- Upper shell of a toy's gearbox. Datum: the output axis, with the parting plane at z = 0 and x forward. Sizes in mm.
- Lower shell: walls at y = ±16.8, front at x = 12.3. Pegs, 2.4 diameter and 3 long, point up at (7.5, ±12). Catches lie 6.9 below the plane at (-1.4, ±16.8).
- Output wheel: a hub of 6 diameter, 3 long, enters from above. The wheel's face is at z = 15.6. Side load up to 1 N. Its hexagonal shaft, 2.5 across flats, already stands up to z = 17.6 when this shell goes on.
- Two fixed gear pins, 1.8 diameter, end at z = 12.3: at (-11.11, -5.66), gear top z = 5.4, and at (-15.03, 5.12), gear top z = 2.0.
- The box behind starts at x = -21.7. Its pegs, 3.2 diameter, hang 3.3 down from z = 13.1 at (-24.4, -4.2) and (-24.4, 11.4), and must tie the boxes together. A gear of 14.6 diameter in it, at (-26.0, 5.12) from z = 5.2 to 6.8, reaches into this box, so the rear stays open.
- Two 1.1 leads run down the wall at x = -9, y = 16.8, and need holding.
- 100,000 a year, assembled without tools.

Everything in this box drops in from above, so the top shell only has to come down over the output shaft and find two gear pins and two pegs. It is an ABS moulding with 1.4 mm walls and one degree of draft.

The hub runs directly in a 6.2 mm hole, 3 mm long. At 1 N a bought bearing isn't worth its place.

Each gear pin ends in a blind boss, bored 1.9 mm, which shuts it in. The boss tips stop 0.4 mm above the gears and so limit their float.

Two hooks hang in line with the side walls, 1.1 mm thick and 7 mm to the barb. Pressed in by 0.45 mm they strain by 1.5 %, and with nothing above the barbs the mould opens straight.

Two tongues, 5.6 mm wide, reach back under the neighbour's roof and take its pegs. Once both boxes are closed, they can't part. A moulded finger on the side wall holds the leads.

The part in CadQuery (millimetres):

```python
"""Lower box top."""

import math
import cadquery as cq

WALL, THIN_WALL, RIB_T = 1.4, 1.2, 1
DRAFT = 1
CORE_DRAFT = 0.6  # bosses, ribs and slots
SEAM = 0.1  # gap between neighbouring shells
PLAY = 0.2
SLIP = 0.1
TIGHT = 0.05
CRUSH_W, CRUSH_L, CRUSH_RAMP, PILOT = 0.4, 1.5, 0.5, 0.7  # what the builder pushes together is gripped by crush ribs only, 5 to 20 N a peg
LEAD_IN, FINE_LEAD_IN, SEAT_L = 0.3, 0.2, 3
PEG_D, PEG_L, BOSS_D, SOCKET_FLOOR = 2.4, 3, 4.4, 2  # pegs that close the shells
HOOK_W, HOOK_T, HOOK_CATCH, HOOK_LEAD, HOOK_BARB = 3.6, 1.1, 7, 1.6, 0.5  # hooks that keep the shells shut
BARB_LAND = 0.3
CLIP_L = 2.4
CLIP_REACH = 2.8
LINE_DEEP = 0.4
RING_R = 52.5
TONGUE_W = 5.6
TONGUE_T = 1.5
MODULE = 0.5
MESH_IN = 0.03  # centres stand closer by this, since the load pushes the gears apart in their play
YELLOW_Z = 36
YELLOW_PINION_Z = 10
OUTPUT_Z = 40
YELLOW_2_WAY = 207
YELLOW_1_WAY = 110
GEAR_FACE = 1.6
PINION_FACE = 4.4
END_FLOAT = 0.4
YELLOW_1_LEVEL = -4
YELLOW_2_LEVEL = -0.6
GEAR_PIN_D, GEAR_PIN_L, GEAR_PIN_LEVEL, GEAR_BOSS_D = 1.8, 22, -9.7, 4.2
LEAD_D = 1.1
PANEL_CLIP_X = -9
BOX_H = 14.5  # above the parting plane
BOX_ROUND, WAIST_X, WAIST_GAP = 3, -21.5, 0.4
LOWER_FRONT_X, LOWER_HALF = 12.3, 16.8
LOWER_PLAN = [(LOWER_FRONT_X, -LOWER_HALF, 10), (LOWER_FRONT_X, LOWER_HALF, 10), (-34, LOWER_HALF, 4), (-34, 5, 4), (-16.5, -LOWER_HALF, 9)]
LOWER_PEGS = [(7.5, -12), (7.5, 12)]
LOWER_HOOKS = [((-1.4, way * LOWER_HALF), way * 90) for way in (1, -1)]  # place and outward direction
WAIST_PEGS, WAIST_PEG_D, WAIST_ROOT = [(-24.4, -4.2), (-24.4, 11.4)], 3.2, 2.4
WAIST_LAND_Y, WAIST_LAND = -8.6, (3, 2.4)  # blunts the slanted wall where the waist cuts it
JOURNAL_D, JOURNAL_L, THRUST_D, THRUST_H = 6, 3, 8.6, 0.5
BELLY_SLIT_X, BELLY_SLIT, BELLY_SLIT_Z = -6.4, (1.5, 6.8), 4
BELLY_RIB_X, BELLY_RIBS, BELLY_RIB = 11.9, (-1.2, 1.6), (1.5, 1.2)


def polar(radius, angle, about=(0, 0)):
    return (about[0] + radius * math.cos(math.radians(angle)), about[1] + radius * math.sin(math.radians(angle)))


YELLOW_2_AT = polar(MODULE * (OUTPUT_Z + YELLOW_PINION_Z) / 2 - MESH_IN, YELLOW_2_WAY)
YELLOW_1_AT = polar(MODULE * (YELLOW_Z + YELLOW_PINION_Z) / 2 - MESH_IN, YELLOW_1_WAY, YELLOW_2_AT)


def outline(points):
    """A polygon; the third number rounds that corner."""
    wire = cq.Wire.makePolygon([cq.Vector(x, y, 0) for x, y, _ in points], close=True)
    for x, y, radius in points:
        corner = min(wire.Vertices(), key=lambda v: (v.Center() - cq.Vector(x, y, 0)).Length)
        wire = wire.fillet2D(radius, [corner])
    return wire


def drafted(at, size, z0, z1, angle=DRAFT):
    """A rectangle about a point at z0, drawn to z1 and narrowing by the draft angle."""
    return cq.Workplane(origin=(*at, z0)).rect(*size).extrude(z1 - z0, taper=angle)


def turned(profile, at=(0, 0)):
    """A body of revolution about an upright axis, from (radius, z) corners."""
    return cq.Workplane("XZ", origin=(*at, 0)).polyline(profile).close().revolve(360, (0, 0), (0, 1))


def disc(at, diameter, z0, z1, angle=0):
    """A round body of that diameter at z0, which narrows toward z1 by the draft angle."""
    r = diameter / 2
    end = r - abs(z1 - z0) * math.tan(math.radians(angle))
    return turned([(0, z0), (r, z0), (end, z1), (0, z1)], at)


def bore(at, diameter, z0, z1, lead=LEAD_IN, seat=SEAT_L):
    """A hole from its chamfered mouth at z0 to z1. A deep one is straight only over its seat, at the far end, and has draft elsewhere."""
    r, way = diameter / 2, math.copysign(1, z1 - z0)
    rest = max(abs(z1 - z0) - seat, 0)
    taper = rest * math.tan(math.radians(CORE_DRAFT))
    if rest < 0.5:
        wall = [(r + lead, z0), (r, z0 + way * lead), (r, z1)]
    else:
        wall = [(r + taper + lead, z0), (r + taper, z0 + way * lead), (r, z1 - way * seat), (r, z1)]
    return turned([(0, z0), *wall, (0, z1)], at)


def crush_ribs(at, diameter, z0, z1):
    """Ribs in a slip fit, which grip a peg or shaft of this size: from their ramps at z0 to z1."""
    land, back = (diameter - TIGHT) / 2, diameter / 2 + SLIP
    bars = cq.Workplane(origin=(*at, z0)).polarArray(land, 90, 360, 3).rect(RIB_T, CRUSH_W).extrude(z1 - z0)
    ring = turned([(back, z0), (land, z0 + math.copysign(CRUSH_RAMP, z1 - z0)), (land, z1), (back, z1)], at)
    return ring.intersect(bars)


def peg_socket(at, diameter, z0, z1, pilot=PILOT):
    """The hole for a peg, from its mouth at z0: the peg slips in, and three ribs grip its end. A long boss is cored on to z1."""
    way, deep = math.copysign(1, z1 - z0), abs(z1 - z0) > PEG_L + LEAD_IN
    seat = z0 + way * PEG_L if deep else z1
    hole = bore(at, diameter + SLIP, z0, seat, FINE_LEAD_IN).cut(crush_ribs(at, diameter, z0 + way * pilot, seat))
    if deep:
        hole = hole.union(disc(at, diameter - SLIP, seat, z1, CORE_DRAFT))
    return hole


def hook():
    """It hangs in line with the wall. Its barb points out, clear of all above it, so that the mould draws straight."""
    lean, tip = HOOK_CATCH * math.tan(math.radians(CORE_DRAFT)), HOOK_CATCH + HOOK_LEAD
    barb = lean + HOOK_BARB
    arm = (
        cq.Workplane("XZ")
        .polyline([(-HOOK_T, 0), (0, 0), (lean, -HOOK_CATCH), (barb, -HOOK_CATCH), (barb, -HOOK_CATCH - BARB_LAND), (0, -tip), (SEAM - HOOK_T, -tip)])
        .close()
        .extrude(HOOK_W, both=True)
    )
    return arm.intersect(drafted((0, 0), (4 * HOOK_T, HOOK_W), 0, -tip, CORE_DRAFT))


def lead_clip():
    """A finger over a pair of leads, on the side wall."""
    half, top = CLIP_REACH / 2, LEAD_D + RIB_T
    finger = [(-half - THIN_WALL, -LINE_DEEP), (-half, -LINE_DEEP), (-half, LEAD_D), (half - LEAD_IN, LEAD_D), (half, LEAD_D - PLAY), (half + LEAD_IN, LEAD_D), (half + LEAD_IN, top), (-half - THIN_WALL, top)]
    return cq.Workplane(origin=(PANEL_CLIP_X, LOWER_HALF, 0)).polyline(finger).close().extrude(CLIP_L)


def boss(at, diameter, tip, root):
    """A round boss of that diameter at its tip, which widens toward its root."""
    return disc(at, diameter, tip, root, -CORE_DRAFT)


def box_body(plan, under=0.0):
    body = cq.Workplane().add(outline(plan)).toPending()
    if under:
        body = body.offset2D(-under, "intersection")
    return body.extrude(BOX_H - under, taper=DRAFT).faces(">Z").edges().fillet(BOX_ROUND - under)


def beyond_waist():
    """All that lies ahead of the waist."""
    back = WAIST_X + WAIST_GAP / 2
    return drafted(((back + RING_R) / 2, 0), (RING_R - back, 2 * RING_R), 0, BOX_H + 2, CORE_DRAFT)


def lower_box_skin():
    skin = (
        box_body(LOWER_PLAN)
        .intersect(beyond_waist())
        .union(disc((0, 0), THRUST_D, BOX_H, BOX_H + THRUST_H))
        .cut(bore((0, 0), JOURNAL_D + PLAY, BOX_H + THRUST_H, BOX_H + THRUST_H - JOURNAL_L))
        .cut(drafted((BELLY_SLIT_X, -LOWER_HALF), BELLY_SLIT, BOX_H, BELLY_SLIT_Z))
    )
    for y in BELLY_RIBS:
        skin = skin.union(drafted((BELLY_RIB_X, y), BELLY_RIB, 0, BOX_H - BOX_ROUND, CORE_DRAFT))
    return skin


def waist_tongue(at, z0, z1):
    """Reaches from this box under the roof of the box behind. Closed, the boxes can't leave these pegs."""
    (x, y), half = at, TONGUE_W / 2
    return (
        cq.Workplane(origin=(0, 0, z0))
        .moveTo(x, y - half)
        .lineTo(WAIST_X + WAIST_ROOT, y - half)
        .lineTo(WAIST_X + WAIST_ROOT, y + half)
        .lineTo(x, y + half)
        .threePointArc((x - half, y), (x, y - half))
        .close()
        .extrude(z1 - z0)
    )


floor = BOX_H - WALL
gear_l = GEAR_FACE + PINION_FACE
tips = {at: level + gear_l + END_FLOAT for at, level in ((YELLOW_1_AT, YELLOW_1_LEVEL), (YELLOW_2_AT, YELLOW_2_LEVEL))}

room = (
    box_body(LOWER_PLAN, WALL)
    .union(drafted((WAIST_X, WAIST_LAND_Y), WAIST_LAND, 0, BOX_H - BOX_ROUND, CORE_DRAFT))
    .cut(disc((0, 0), THRUST_D, BOX_H + THRUST_H - JOURNAL_L, floor))
)
for at in LOWER_PEGS:
    room = room.cut(boss(at, BOSS_D, 0, floor))

shell = lower_box_skin().cut(room)
for at in LOWER_PEGS:
    shell = shell.cut(peg_socket(at, PEG_D, 0, BOX_H - SOCKET_FLOOR))
for at, outward in LOWER_HOOKS:
    shell = shell.union(hook().rotate((0, 0, 0), (0, 0, 1), outward).translate((*at, 0)))
shell = shell.union(lead_clip())
for at, tip in tips.items():  # the gear pins drop into blind bosses, and the shells shut them in
    shell = shell.union(boss(at, GEAR_BOSS_D, tip, floor))
    end = GEAR_PIN_LEVEL + GEAR_PIN_L + PLAY
    shell = shell.cut(bore(at, GEAR_PIN_D + SLIP, tip, end, FINE_LEAD_IN))
for at in WAIST_PEGS:
    shell = (
        shell.union(waist_tongue(at, floor, floor - TONGUE_T))
        .union(disc(at, TONGUE_W, floor, floor - PEG_L))
        .cut(peg_socket(at, WAIST_PEG_D, floor, floor - PEG_L, PEG_L - CRUSH_L - CRUSH_RAMP))
    )

result = shell
```
